This is the window across the nose of a small toy quadcopter. Two lamps shine forward through it, and it should hide them when they are off.

Datum: x from the centre line, y rearward from the craft's middle, z up from the ground, in mm.

- It sits on the lower shell's flat rim at z = 35 and is glued there. The rim is 1.2 mm wide, and the hull is open behind it.
- The upper shell's front edge lies behind it, at y = -62 there, leaning forward 1 degree as it rises.
- Its outside continues the hull: nose at y = -64.5 and 33.4 wide at z = 35; y = -63.8 and 33 wide at z = 38.5. The deck above passes z = 40.1 at y = -70 and z = 43.8 at y = -45.
- Lamps: two 3 mm LEDs at x = ±12.75, z = 36.9. The front of each 3.8 mm flange is at y = -58.1 and the dome ends at y = -62.3. They are glued in.
- Two ribs of the upper shell come down between the lamps, from y = -61.7 to y = -57.1. At the lamps' height their outer sides are at x = ±10.1.
- 100,000 a year.

The lamps have to show through the piece, so opaque plastic is out. I take smoked polycarbonate, which passes the light and still looks dark when they are off. It is injection moulded and drawn forward.

The hull's skin and the upper shell's edge leave only 2.5 mm of depth at the foot, and less towards the top. I fill that space solid, because a separate wall would gain nothing at this thickness.

Each lamp gets a tube on the back, 4.8 mm across, with a 3.06 mm bore. The LED's flange rests on the tube's mouth at y = -58.1, which sets its depth. The bore is 4.4 mm deep and ends about 0.2 mm past the dome, so the dome never carries the push. About 1.6 mm of window remains in front of it. The tubes also hold the lamps in line while their leads are handled.

The upper shell's ribs limit the tubes' size. Tubes of 5.2 mm at the mouth and 5.3 mm at the root would reach in to x = ±10.11, which leaves under 0.01 mm. Moulded pieces vary by more than that, so the shell would bind on them. I therefore make the tubes 4.8 mm at the mouth and 4.9 mm at the root. That leaves 0.2 mm beside the ribs and a tube wall of about 0.9 mm.

The model, in build123d:

```python
"""Visor."""

import functools
import math
from build123d import *

DRAFT = 1.0
SPLIT = 35  # the shells meet here
SHOULDER_Y, SHOULDER_R, NOSE_R = -35, 50, 1.6
WAIST = (SPLIT, 23.5, -64.5, 16.7, 67.5, 21)
CANOPY = [WAIST, (38.5, 23.1, -63.8, 16.5, 66.3, 20.7), (42, 20.7, -63.1, 16.1, 62.5, 18.5), (46, 14.5, -62.3, 13.5, 52, 12.5)]
DECK = [(-70, 40.1), (-45, 43.8), (-20, 45.2), (5, 45.5), (40, 44.2), (72, 39.5)]  # (y, z) along the centre line
DECK_CROWN = 2.2  # the deck falls this much at 30 from the centre line
BELLY = 18.5
VISOR_BACK = -62
LAMP_X, LAMP_Z, LAMP_Y = 12.75, 36.9, -57.1


def slope(degrees):
    return math.tan(math.radians(degrees))


def walled(rows, wall, signs):
    """Rows whose sizes are moved inward by wall, square to the surface. signs: +1 where a size shrinks, -1 where it grows, 0 where it stays."""
    out = []
    for k, row in enumerate(rows):
        before, after = rows[max(k - 1, 0)], rows[min(k + 1, len(rows) - 1)]
        lean = [math.hypot(1, (b - a) / (after[0] - before[0])) for a, b in zip(before, after)]
        out.append([row[0], *(v - sign * wall * f for v, sign, f in zip(row[1:], signs, lean[1:]))])
    return out


def hull_plan(z, half, nose, nose_half, tail, tail_r):
    with BuildSketch(Plane.XY.offset(z)) as plan:
        with BuildLine():
            corners = [(-nose_half, nose), (nose_half, nose), (half, SHOULDER_Y), (half, tail), (-half, tail), (-half, SHOULDER_Y)]
            FilletPolyline(*corners, radius=[NOSE_R, NOSE_R, SHOULDER_R, tail_r, tail_r, SHOULDER_R], close=True)
        make_face()
    return plan.sketch


def hull_plans(rows, wall, past):
    """The hull's outlines, wall inside the skin; a room reaches past the split."""
    rows = walled(rows, wall, (1, -1, 1, 1, 1))
    rows[0][0] += past if wall else 0
    return [hull_plan(*row) for row in rows]


@functools.cache
def canopy(wall=0.0):
    """The body above the split: rounded shoulders under a crowned deck."""
    with BuildPart() as body:
        loft(hull_plans(CANOPY, wall, -0.5))
        for y, z in DECK:
            top = z - wall
            with BuildSketch(Plane.XZ.offset(-y)):
                with BuildLine():
                    ThreePointArc((-30, top - DECK_CROWN), (0, top), (30, top - DECK_CROWN))
                    Polyline((30, top - DECK_CROWN), (30, BELLY), (-30, BELLY), (-30, top - DECK_CROWN))
                make_face()
        loft(mode=Mode.INTERSECT)
    return body.part


@functools.cache
def nose_cut():
    """All that lies in front of the upper shell."""
    with BuildPart() as cut:
        with BuildSketch(Plane.YZ):
            Polygon((-120, 0), (VISOR_BACK + SPLIT * slope(DRAFT), 0), (VISOR_BACK - SPLIT * slope(DRAFT), 2 * SPLIT), (-120, 2 * SPLIT), align=None)
        extrude(amount=100, both=True)
    return cut.part


@functools.cache
def make_visor():
    """The smoked window across the nose, with a socket for each lamp."""
    with BuildPart() as visor:
        add(canopy())
        add(nose_cut(), mode=Mode.INTERSECT)
        for side in (1, -1):
            mouth = Plane((side * LAMP_X, LAMP_Y - 1, LAMP_Z), (1, 0, 0), (0, -1, 0))
            with Locations(mouth.location):
                Cone(2.4, 2.45, 4.5, align=(Align.CENTER, Align.CENTER, Align.MIN))  # slim enough to clear the upper shell's ribs by 0.2
                Cylinder(1.53, 4.4, align=(Align.CENTER, Align.CENTER, Align.MIN), mode=Mode.SUBTRACT)
    return visor.part


result = make_visor()
```
